This link keeps a robot's wrist level by tying it to a triangle at the elbow. It joins two parallel pins 1,350 mm apart, each with a ground seat of 58.09 mm that must sit tight in the link. The elbow pin stands out to one side of it and the wrist pin to the other. The gap between the two neighbouring bosses is 64 mm wide, and 4 mm must stay free on each side. The pull is up to 13 kN in a hard stop. It acts 74 mm from the link's middle plane at the elbow and 64 mm from it, on the opposite side, at the wrist. The hall is washed down. The yearly need is 300.

The pull alone is harmless; the offset pins are what bend this rod. At the elbow the moment is 13 kN × 74 mm = 0.96 kN m, across the rod's thin direction. A solid bar 64 mm high and 40 mm thick has a section modulus of 64 × 40² / 6 = 17,000 mm³, so it sees about 56 MPa. Ductile iron takes that easily, and the bar needs no core.

I cast it flat in sand with the parting along its middle plane and draft to both sides. The bar thickens to 50 mm toward the wrist end. The eyes are 92 mm across and faced to 56 mm, which leaves 4 mm on each side in the 64 mm gap.

Each bore is 58 mm, for a shrink fit of 0.09 mm, with 17 mm of iron round it. The pins enter from opposite sides, so the eyes are bored from opposite sides too. A short 60 mm run-out at the back of each lets the tool finish the seat.

The model, in CadQuery:

```python
"""Upper levelling rod."""

import math
import cadquery as cq

UPPER_ARM = 1350
DRAFT = math.tan(math.radians(1.2))
STOCK = 4  # on the width of an eye as cast, half of it on each face
LINK_SEAL = (56, 72, 8)
EYE_W = 56


def polar(x, y, radius, angle):
    return x + radius * math.cos(angle), y + radius * math.sin(angle)


def belt(circles, at, grow=0):
    """The outline that runs anticlockwise round circles (x, z, r), in the plane y = at."""
    normals = []
    for (ax, ay, ar), (bx, by, br) in zip(circles, circles[1:] + circles[:1]):
        lean = (ar - br) / math.hypot(bx - ax, by - ay)
        normals.append(math.atan2(by - ay, bx - ax) - math.acos(lean))
    outline = cq.Workplane("XZ", origin=(0, at, 0))
    for k, (x, y, r) in enumerate(circles):
        start = normals[k - 1]
        sweep = (normals[k] - start) % (2 * math.pi)
        begin, middle, end = (polar(x, y, r + grow, start + sweep * t) for t in (0, 0.5, 1))
        outline = outline.lineTo(*begin) if k else outline.moveTo(*begin)
        outline = outline.threePointArc(middle, end)
    return outline.close().val()


def slab(circles, half, edge):
    """An outline extruded to both sides of y = 0 with draft and rounded rims: it holds at the ends and grows toward the parting."""
    wires = [belt(circles, y, (half - abs(y)) * DRAFT) for y in (-half, 0, half)]
    body = cq.Workplane(obj=cq.Solid.makeLoft(wires, True))
    return body.faces("<Y or >Y").edges().fillet(edge)


def eye(x, r):
    """A round boss that has its draft to both sides of the plane."""
    half = (EYE_W + STOCK) / 2
    return (
        cq.Workplane("XY", origin=(x, 0, 0))
        .polyline([(0, half), (r, half), (r + half * DRAFT, 0), (r, -half), (0, -half)])
        .close()
        .revolve(360, (0, 0), (0, 1))
        .faces("<Y or >Y")
        .edges()
        .fillet(4)
    )


def pin_eye_cuts(x, side):
    """The milled eye faces, the pin seat with its lead-in from the entry side, and the run-out at the back."""
    face = EYE_W / 2
    over = face + STOCK + 2
    seat = LINK_SEAL[0] / 2 + 1
    run_out = LINK_SEAL[0] / 2 + 2
    profile = [
        (0, over),
        (56, over),
        (56, face),
        (seat + 1, face),
        (seat, face - 1),
        (seat, 3 - face),
        (run_out, 3 - face),
        (run_out, -face),
        (56, -face),
        (56, -over),
        (0, -over),
    ]
    return (
        cq.Workplane("XY", origin=(x, 0, 0))
        .polyline([(r, side * y) for r, y in profile])
        .close()
        .revolve(360, (0, 0), (0, 1))
    )


blank = (
    slab([(20, 6, 32), (UPPER_ARM - 20, 6, 32)], 20, 6)
    .union(slab([(UPPER_ARM, 0, 42), (1075, 33, 10), (1020, -4, 14), (1060, -33, 10)], 25, 5))
    .union(eye(0, 46))
    .union(eye(UPPER_ARM, 46))
)

result = blank.cut(pin_eye_cuts(0, -1)).cut(pin_eye_cuts(UPPER_ARM, 1))
```
